In a 2U RF generator a 120 mm radial impeller lies flat on the case floor. It draws air down from above and pushes it sideways through a finned heat sink. This part keeps the suction above apart from the pressure below. Datum: the impeller's axis and the floor's upper face, with x towards the sink; sizes in mm.

- Carry the inlet ring on the underside: throat 80, flange 130 outside and flat beyond 91.8 diameter, eight 2.1 holes on a 120 circle, the first 22.5° from x.
- Rest on four posts with M3 threads, tops at z = 30, at (-50, 88), (64, 88), (-68, -59) and (64, -59).
- Close the space between walls at x = -86.7, y = 103.2 and y = -74.5 and the sink's end at x = 71, which is solid from z = 23.5 to 31.5 and reaches from y = -70.3 to 99.3.
- Bear an estimated 100 Pa, in room air of 10 to 35 °C.
- 400 a year, without moulds.

Air that slips back from the pressure side to the inlet is lost to the heat sink, so the plate fills the space between the walls and the sink. It measures 156.5 x 176.5 mm. It stays 0.5 mm clear of the side wall and sink, and 0.76 mm clear of the other two walls. Those gaps add up to about 420 mm², 8 % of the throat's 5027 mm². The sink stops 4.2 and 3.9 mm short of the walls beside it, so air also slips back up through two slots. It enters them at their mouths under the plate, 8.1 × 30 = 243 mm², and below the outermost fins, which end 1.6 mm above the floor over the sink's length of 293 mm: 2 × 1.6 × 293 = 938 mm². With the gaps at the plate's edge, that makes 32 % of the throat in all. The plate as drawn leaves these slots open; a strip of silicone foam must close each along the sink's whole length, beside its solid top. The 3.4 mm screw holes let the plate shift only 0.2 mm, so it can't touch a wall.

The load is small: 100 Pa × 0.157 m × 0.177 m = 2.8 N at most. A flat laser-cut sheet of 1.52 mm aluminium 5052-H32 carries that on four posts without flanges. On posts of 30 mm its edge meets the solid end of the sink, above the fins.

The eye is 94 mm wide, so its edge lies on the flat of the ring's flange and leaves the rounded inlet free. Eight 2.1 mm holes match those in the ring. The plate is painted dark grey.

CAD program (FreeCAD, mm):

```python
"""Blower plate. The impeller's axis is at BLOWER, not at the origin; z = 0 is the plate's underside, 30 above the floor."""

import math

import FreeCAD as App
import Part
from FreeCAD import Vector

T = 1.52
W = 440
SIDE = W / 2 - T
M3_CLEAR = 3.4
BAY_X = 46.5
BAY_Y = -40
SINK_X = 205
BLOWER = (134, -144)
EYE_D = 94
RIVET_HOLE = 2.1
PLATE_POSTS = [(84, -56), (198, -56), (66, -203), (198, -203)]


def ring_of(centre, radius, count, start):
    angles = [math.radians(start + i * 360 / count) for i in range(count)]
    return [(centre[0] + radius * math.cos(a), centre[1] + radius * math.sin(a)) for a in angles]


RIVETS = ring_of(BLOWER, 60, 8, 22.5)


def rect(x0, y0, x1, y1):
    return Part.makeBox(x1 - x0, y1 - y0, T, Vector(x0, y0, 0))


def rounds(points, d):
    return [Part.makeCylinder(d / 2, T + 2, Vector(x, y, -1)) for x, y in points]


plate = rect(BAY_X + T, 0.5 - SIDE, SINK_X - 0.5, BAY_Y - T)
corners = [e for e in plate.Edges if abs(e.CenterOfMass.z - T / 2) < 1e-6]
plate = plate.makeFillet(2, corners)
plate = plate.cut(
    rounds([BLOWER], EYE_D)
    + rounds(PLATE_POSTS, M3_CLEAR)
    + rounds(RIVETS, RIVET_HOLE)
)

result = plate
Part.show(result)
```
